Each end of a slider's sealing band, steel 0.1 mm thick with a tongue 56 mm wide, has to be held down flat in a slot of the end housing. The slot is 2.5 mm high and 7.6 deep; it is 76 mm wide at most and its back corners are rounded at 12.5 mm radius. At one end two M2.5 screws come down through the band, 18 mm either side of the centre; at the other, two M3 set screws press from above at 25 mm either side, 4.5 mm behind the slot's mouth. The same piece should serve both ends, must not cut or crease the band, and sees chips and damp hands. That makes 6,000 a year.

A plain bar spreads the screws' force over the whole tongue. It is cut from 304 flat wire, 5 × 2 mm, whose drawn edges are already round at 0.9 mm, so the band is led under it without a crease. After drilling it is tumbled, because a burr would mark the strip.

With 2 mm of bar and 0.1 of band, 0.4 mm of the slot's height is left for pushing it in.

The length of 58 mm covers the tongue with 1 mm to spare at each end. At the set-screw end it also lets the slot's rounded corners stop and centre the bar when it is pushed home.

Two 2.7 mm holes, 36 mm apart, pass the M2.5 screws. The set screws at the other end land outside these holes on solid metal, so one piece does both jobs.

The part in CadQuery (millimetres):

```python
"""Band clamp."""

import cadquery as cq

CLAMP_L, CLAMP_W, CLAMP_T, CLAMP_R = 58, 5, 2, 0.9  # flat wire, whose round edges lead the band under it
CLAMP_HOLE_D, CLAMP_HOLE_Y = 2.7, 18  # for the far end's M2.5 screws, through clamp and band

clamp = (
    cq.Workplane("XY")
    .box(CLAMP_W, CLAMP_L, CLAMP_T, centered=(True, True, False))
    .edges("|Y")
    .fillet(CLAMP_R)
    .faces(">Z")
    .workplane(origin=(0, 0, CLAMP_T))
    .pushPoints([(0, -CLAMP_HOLE_Y), (0, CLAMP_HOLE_Y)])
    .hole(CLAMP_HOLE_D)
)

result = clamp
```
